In a centrifugal protein filter, a thin membrane needs a support that carries it and leads the filtrate away. Datum: the lower edge of the membrane's open area, on its centre line.

Requirements:
- Membrane: regenerated cellulose on a porous polyethylene backing, 15.6 × 29.9 mm and 0.15 mm thick, from 2.4 mm below the datum to 27.5 mm above. Lower corners have 4.4 mm radius, upper ones 2 mm. The open area is 14.2 × 26.8 mm; the edge outside it must be sealed to this part without adhesive.
- A clear ABS housing is moulded round this part's edge. It must hold the part against outward pressure and leave its back open.
- Pressure: 2 MPa on average, 2.4 MPa at the lower end, 930 N in all.
- Filtrate leaves through the back, and flow must stop when the sample falls to the datum.
- Up to 6 mm of depth behind the membrane.
- Two per filter, 4,000,000 a year, all alike.

The pressure sets the thickness. As a strip spanning 14.4 mm under 2 MPa, a 4 mm plate with 0.3 mm grooves sees 23 MPa, and 27 MPa at its lower end. At 3 mm it would see 43 MPa, about the yield of clear ABS. That resin is chosen because it fuses with the housing.

The front 2 mm is a tongue with the membrane's full outline; the back steps in by 1.2 mm, so the housing can close behind it. Both have 2 degrees of draft.

Seventeen upright grooves, 0.4 mm wide at 0.8 mm pitch, leave 0.4 mm lands, so the membrane bridges only narrow gaps. They run down to a cross gutter. Three drains lead from it through the plate, widening from 0.6 to 1.2 mm so that their pins draw. Their lower edge at the gutter is on the datum, which is where flow stops.

The plate is injection moulded. A flat margin round the grooves takes the heat seal, where the ABS melts into the membrane's porous backing.

CAD program (build123d, mm):

```python
"""Underdrain. The origin is the datum, on the membrane's front; Y points up and Z towards the sample."""

from build123d import *

ROOT_R = 0.3  # inside corners
OPEN_W, OPEN_H = 14.2, 26.8  # 3.8 cm2 a side
PLATE_DROP, PLATE_R, PLATE_TOP_R = 2.4, 4.4, 2
PLATE_T = 4  # even and unribbed; it spans the housing's opening under 2 MPa, and a thinner one overloads the housing's inside corners
SEAL, MEMBRANE_T = 0.7, 0.15  # heat-sealed land
TONGUE_W, TONGUE_T, PLATE_DRAFT = 1.2, 2, 2  # the plate's rim, round which the housing is moulded
GROOVES, GROOVE_PITCH, GROOVE_W, GROOVE_DEPTH = 17, 0.8, 0.4, 0.3
DRAINS, DRAIN_PITCH, DRAIN_D, OUTLET_D = 3, 3.2, 0.6, 1.2
PLATE_W, PLATE_H = OPEN_W + 2 * SEAL, PLATE_DROP + OPEN_H + SEAL
BACK = MEMBRANE_T + PLATE_T
STANDING = (Align.CENTER, Align.CENTER, Align.MIN)


def tablet(width, height, drop, low_r, top_r):
    """The plate's outline, reaching so far below the datum, with its own radius for the lower and the upper corners."""
    with BuildSketch() as face:
        with Locations((0, -drop)):
            Rectangle(width, height, align=(Align.CENTER, Align.MIN))
        fillet(face.vertices().group_by(Axis.Y)[0], low_r)
        fillet(face.vertices().group_by(Axis.Y)[-1], top_r)
    return face.sketch


def channel(width, depth):
    """The section of a groove with drafted sides, hanging from its mouth."""
    with BuildSketch() as section:
        Trapezoid(width, depth, 75, rotation=180, align=(Align.CENTER, Align.MIN))
    return section.sketch


def plate_blank():
    """The tongue that carries the membrane's seal, and the back that lies flush with the housing's outside."""
    outline = tablet(PLATE_W, PLATE_H, PLATE_DROP, PLATE_R, PLATE_TOP_R)
    with BuildPart() as plate:
        with BuildSketch(Plane.XY.offset(-MEMBRANE_T)):
            add(outline)
        extrude(amount=-TONGUE_T, taper=-PLATE_DRAFT)
        with BuildSketch(Plane.XY.offset(-MEMBRANE_T - TONGUE_T)):
            add(outline)
            offset(amount=-TONGUE_W)
        extrude(amount=TONGUE_T - PLATE_T, taper=PLATE_DRAFT)
        fillet(plate.faces().filter_by(Plane.XY).sort_by(Axis.Z)[1].inner_wires()[0].edges(), ROOT_R)
    return plate.part


def drains():
    """Holes from the gutter to the plate's back; their lower edge at the gutter is on the datum."""
    with BuildPart() as holes:
        with Locations((0, DRAIN_D / 2, -BACK)), GridLocations(DRAIN_PITCH, 0, DRAINS, 1):
            Cone(OUTLET_D / 2, DRAIN_D / 2, BACK - MEMBRANE_T, align=STANDING)
    return holes.part


groove = channel(GROOVE_W, GROOVE_DEPTH)
with BuildPart() as plate:
    add(plate_blank())
    # Filtrate runs down the grooves, along the gutter and out of the drains; all are narrow, to carry the membrane
    with BuildSketch(Plane.XZ.offset(-DRAIN_D / 2)):
        with Locations((0, -MEMBRANE_T)), GridLocations(GROOVE_PITCH, 0, GROOVES, 1):
            add(groove)
    extrude(amount=DRAIN_D - OPEN_H, mode=Mode.SUBTRACT)
    with BuildSketch(Plane.YZ):
        with Locations((DRAIN_D / 2, -MEMBRANE_T)):
            add(groove)
    extrude(amount=GROOVES * GROOVE_PITCH / 2 - GROOVE_W / 2, both=True, mode=Mode.SUBTRACT)
    add(drains(), mode=Mode.SUBTRACT)

result = plate.part
```
